- Swinging arm and gearbox body for a robot vacuum's right wheel; 150,000 a year.
- Datum: pivot axis, and a plane 1 mm outboard of the tyre. The shaft line falls 11° to the rear.
- Along that line: motor at 0 (24.4 x 30.8 mm, 6.4 pilot, two M3 holes 17 apart), 2 mm gear pin at 15.0, 2.5 mm pin at 33.9, wheel bush (11 x 8 mm) at 53.5.
- The pivot bearing lies inboard: bore 28.3, 25.8 long, tapering 0.7°.
- A gear cover closes the case 8 mm outboard.
- Chassis side: a 5 mm post 3.8 ahead of and 21.7 above the pivot limits the drop to 31°, and its 9 mm screw head keeps the arm in its bearing; a flat pad 55.5 behind and 27.0 above takes the robot's weight.
- An 11 N spring hooks on 8.5 ahead and 31.9 above, with a 31 mm lever.
- At full drop the arm pushes a switch's plunger in by 2 mm; its free tip is 10.0 behind and 31.7 above.
- The wheel, 69 mm across, carries 15 N and is driven with 0.33 N m. Hair and grit all round.

Four shafts must keep their centres while the arm swings, so one moulding holds them all. ABS shrinks little and hardly swells in damp air. Every seat is drawn along the shafts, which a two-plate tool can do.

The motor goes inside the pivot. A 28 mm sleeve holds it and is also the journal, so the motor needs no room of its own. The sleeve tapers 0.7°, like its bearing, and its wall runs from 1.7 to 1.1 mm.

Elsewhere the gearbox walls are about 1.6 mm. Bosses deepen the pin seats, and a long boss carries the bush toward the wheel.

A hollow strut rises to the weight pad. At rest it carries (15 x 52.5 - 11 x 31) / 55.5 = 8 N. The drive pushes with 0.33 / 0.0345 = 9.6 N at the floor, 44.7 mm below the pivot. That takes 9.6 x 44.7 / 55.5 = 7.7 N off the strut going forward, and in reverse brings it to about 16 N. So the arm just stays on its pad up to that torque, and the curved slot round the post stops it only at full drop. It clears the post by 0.25 mm a side. A solid horn on the slot's rimmed plate holds the spring's post and presses the switch.

The part in FreeCAD (millimetres):

```python
"""Right arm case, placed as in the robot: x to its left, y to the rear, z up from the floor.
The pivot axis is at y = -46.5, z = 44.7, and the datum plane at x = -136.5. The left case is drawn first, then mirrored."""

import math
import FreeCAD as App
import Part
from FreeCAD import Vector

DRAFT = 0.5
WALL = 2
LEAD_IN = 0.4
SIDES = (1, -1)  # left, right
PILOT = 2.05
SMALL_PILOT = 1.75
SMALL_BOSS = 4.8
AXLE_Y = 6
WHEEL_R = 34.5
STAGES = [(0.5, 12, 48), (0.6, 13, 50), (0.7, 12, 44)]  # module, pinion, wheel
ARM_TILT, ARM_DROP, SLEEVE_DRAFT = 11, 31, 0.7
ARM_X = 136.5
ARM_SEAM = 144.5
ARM_WALL = 1.6
SLEEVE_R = 14
HOUSING_X = 110.5
STOP_R = 22
STOP_TURN = 100
STOP_D = 5
HORN_R = 33
HORN_TURN = 105
HOOK_D = 5
SPRING_X = 144.6
HORN_W = 5.8
HORN_X = 141
RIDE_Y = 9
RIDE_Z = 71.7
FIRST_X = 140.6
SHAFT_D = 8
SHAFT_END = 127.8
PIN_END = 149
PRESS = 0.02
MOTORS = {370: (24.4, 30.8, 6.4, 2, 3, 17, 3), 385: (27.7, 38, 10, 2.3, 2.5, 16, 3), 300: (24.4, 12.3, 6.2, 2, 2, 16, 2.6)}


def polar(radius, degrees, about=(0, 0)):
    return (about[0] + radius * math.cos(math.radians(degrees)), about[1] + radius * math.sin(math.radians(degrees)))


def centres(module, *teeth):
    return module * sum(teeth) / 2


ARM_L = sum(centres(*stage) for stage in STAGES)
AXLE = (AXLE_Y, WHEEL_R)
PIVOT = polar(ARM_L, 180 - ARM_TILT, AXLE)
FIRST_AT = polar(centres(*STAGES[0]), -ARM_TILT, PIVOT)
SECOND_AT = polar(centres(*STAGES[1]), -ARM_TILT, FIRST_AT)
ARM_SCREWS = [polar(8.3, 180 - ARM_TILT, PIVOT), *(polar(20.2, 180 - ARM_TILT + 61 * s, AXLE) for s in SIDES)]
HORN_AT = polar(HORN_R, HORN_TURN, PIVOT)
HOOK_END = SPRING_X + 3.6


def lean(depth, taper=DRAFT):
    return depth * math.tan(math.radians(taper))


def line(x, a, b):
    return Part.LineSegment(Vector(x, *a), Vector(x, *b)).toShape()


def arc(x, a, b, c):
    return Part.Arc(Vector(x, *a), Vector(x, *b), Vector(x, *c)).toShape()


def outline(x, points, by=0):
    """A convex counter-clockwise polygon in y-z, moved outward, or inward if negative; a third number rounds that corner."""
    corners = []
    for before, p, after in zip(points[-1:] + points, points, points[1:] + points):
        d1 = Vector(p[0] - before[0], p[1] - before[1], 0).normalize()
        d2 = Vector(after[0] - p[0], after[1] - p[1], 0).normalize()
        n1, n2 = Vector(d1.y, -d1.x, 0), Vector(d2.y, -d2.x, 0)
        mitre = (n1 + n2) * (1 / (1 + n1.dot(n2)))
        r = p[2] if len(p) > 2 else 0
        if r:
            centre = Vector(p[0], p[1], 0) - mitre * r
            middle = (n1 + n2).normalize()
            corner = [centre + n * (r + by) for n in (n1, middle, n2)]
        else:
            corner = [Vector(p[0], p[1], 0) + mitre * by]
        corners.append([(v.x, v.y) for v in corner])
    edges = []
    for corner, after in zip(corners, corners[1:] + corners):
        if len(corner) == 3:
            edges.append(arc(x, *corner))
        edges.append(line(x, corner[-1], after[0]))
    return Part.Wire(edges)


def hull(x, *circles):
    """The band round circles (y, z, radius)."""
    outermost = [max(circles, key=lambda c: Vector(*c[:2]).dot(Vector(*polar(1, a + 0.3))) + c[2]) for a in range(360)]
    ring = [c for c, before in zip(outermost, outermost[-1:] + outermost) if c != before]
    turns = [math.degrees(math.atan2(b[1] - a[1], b[0] - a[0]) - math.acos((a[2] - b[2]) / math.dist(a[:2], b[:2]))) for a, b in zip(ring, ring[1:] + ring)]
    edges = []
    for c, after, start, end in zip(ring, ring[1:] + ring, turns[-1:] + turns, turns):
        edges.append(arc(x, *(polar(c[2], start + (end - start) % 360 * t, c) for t in (0, 0.5, 1))))
        edges.append(line(x, polar(c[2], end, c), polar(after[2], end, after)))
    return Part.Wire(edges)


def arc_slot(x, radius, start, end, width, about=(0, 0)):
    r, middle = width / 2, (start + end) / 2
    first, last = polar(radius, start, about), polar(radius, end, about)
    inner = [polar(radius - r, a, about) for a in (end, middle, start)]
    outer = [polar(radius + r, a, about) for a in (start, middle, end)]
    return Part.Face(Part.Wire([
        arc(x, *outer),
        arc(x, outer[2], polar(r, end + 90, last), inner[0]),
        arc(x, *inner),
        arc(x, inner[2], polar(r, start - 90, first), outer[0]),
    ]))


def prism(section, start, end, taper, by=0):
    """A section (x, by) drawn along x from start to end, narrowing by its draft."""
    return Part.makeLoft([section(start, by), section(end, by - lean(abs(end - start), taper))], True, True)


def disc(diameter, at, start, end, taper=DRAFT):
    """A round boss or hole along x from start to end, narrowing by its draft."""
    r, depth = diameter / 2, abs(end - start)
    base, way = Vector(start, *at), Vector(math.copysign(1, end - start), 0, 0)
    if taper:
        return Part.makeCone(r, r - lean(depth, taper), depth, base, way)
    return Part.makeCylinder(r, depth, base, way)


def discs(diameter, places, start, end, taper=DRAFT):
    return [disc(diameter, at, start, end, taper) for at in places]


def lead_in(diameter, at, mouth, way, size=LEAD_IN):
    """Chamfers the mouth of a round seat that runs this way along the axis."""
    return disc(diameter + 2 * size, at, mouth, mouth + way * (size + 0.1), 45)


def nose(diameter, at, end, way, size=LEAD_IN):
    """Chamfers the end of a spigot that points this way."""
    r = diameter / 2
    profile = [(r - size - 0.1, end + way * 0.1), (r + 0.2, end + way * 0.1), (r + 0.2, end - way * (size + 0.2))]
    points = [Vector(x, at[0] + radius, at[1]) for radius, x in profile]
    return Part.Face(Part.makePolygon(points + points[:1])).revolve(Vector(0, *at), Vector(1, 0, 0), 360)


def arm_outline(x, by=0):
    return hull(x, (*PIVOT, SLEEVE_R + 0.4 + by), (*SECOND_AT, 18 + by), (*AXLE, 18.2 + by))


def motor_holes(frame, at=(0, 0), turn=0):
    return [polar(MOTORS[frame][5] / 2, turn + 90 * s, at) for s in SIDES]


def sector(x, by):
    return hull(x, (*PIVOT, 6 + by), *((*polar(STOP_R, STOP_TURN + ARM_DROP * t, PIVOT), 6.6 + by) for t in (0, 0.5, 1)))


def horn(x, by):
    return hull(x, (*polar(STOP_R, HORN_TURN + 3, PIVOT), 5.6 + by), (*HORN_AT, HORN_W / 2 + by))


def strut(x, by):
    return outline(x, [(RIDE_Y - 8, 48), (RIDE_Y + 8, 46), (RIDE_Y + 4.2, RIDE_Z, 1.8), (RIDE_Y - 4.2, RIDE_Z, 1.8)], by)


def make_left_arm_case():
    floor = ARM_X + ARM_WALL

    # Rimmed sector with the horn for spring and drop switch, and the strut over the axle that the robot rides on
    part = prism(sector, ARM_X, HORN_X, 0.7).multiFuse([prism(horn, ARM_X, HORN_X, 0.7), prism(strut, ARM_X, HORN_X, 0.7)])
    part = part.cut([prism(section, HORN_X, ARM_X + WALL, 0.7, -ARM_WALL) for section in (sector, strut)])
    part = part.multiFuse([prism(arm_outline, ARM_X, ARM_SEAM, 0.7), *discs(8.4, ARM_SCREWS[1:], ARM_X, ARM_SEAM, 0.7)]).removeSplitter()
    part = part.cut(prism(arm_outline, ARM_SEAM, floor, 0.7, -ARM_WALL))

    # The slot clears its post by 0.25 a side, and meets it only at full drop
    slot = arc_slot(ARM_X, STOP_R, STOP_TURN - 0.5, STOP_TURN + ARM_DROP - math.degrees(0.25 / STOP_R), STOP_D + 0.5, PIVOT)
    part = part.cut(slot.extrude(Vector(WALL, 0, 0)))
    part = part.fuse(disc(HOOK_D - 0.1, HORN_AT, ARM_X + 1, HOOK_END))
    part = part.cut(disc(PILOT, HORN_AT, HOOK_END, ARM_X + 1.5))

    # Motor sleeve, which is the arm's journal
    part = part.fuse(disc(2 * SLEEVE_R, PIVOT, ARM_X, HOUSING_X, SLEEVE_DRAFT)).removeSplitter()
    part = part.cut(disc(25.15, PIVOT, HOUSING_X, ARM_X, SLEEVE_DRAFT))
    part = part.cut(nose(2 * (SLEEVE_R - lean(ARM_X - HOUSING_X, SLEEVE_DRAFT)), PIVOT, HOUSING_X, -1))
    part = part.cut([disc(6.5, PIVOT, floor, ARM_X, 0), *discs(3.2, motor_holes(370, PIVOT, -ARM_TILT), floor, ARM_X, 0)])

    # Seats of the two pins and of the output bush
    part = part.fuse(disc(4.6, FIRST_AT, floor, FIRST_X - 0.2))
    part = part.cut(disc(2 - PRESS, FIRST_AT, FIRST_X - 0.2, PIN_END - 12, 0))
    part = part.fuse(disc(5.6, SECOND_AT, ARM_X, PIN_END - 17))
    part = part.cut(disc(2.5 - PRESS, SECOND_AT, floor, PIN_END - 16, 0))
    part = part.fuse(disc(14.4, AXLE, ARM_X, SHAFT_END + 0.4)).removeSplitter()
    part = part.cut(disc(11.05, AXLE, floor, floor - 8))
    part = part.cut(disc(SHAFT_D + 0.8, AXLE, floor - 8, SHAFT_END))
    for d, at, mouth in ((2, FIRST_AT, FIRST_X - 0.2), (2.5, SECOND_AT, floor), (11.05, AXLE, floor)):
        part = part.cut(lead_in(d, at, mouth, -1, 0.3))
    part = part.multiFuse(discs(SMALL_BOSS, ARM_SCREWS, floor, ARM_SEAM)).removeSplitter()
    part = part.cut(discs(SMALL_PILOT, ARM_SCREWS, ARM_SEAM, floor))
    return part.removeSplitter()


piece = make_left_arm_case()

result = piece.mirror(Vector(0, 0, 0), Vector(1, 0, 0))
Part.show(result)
```
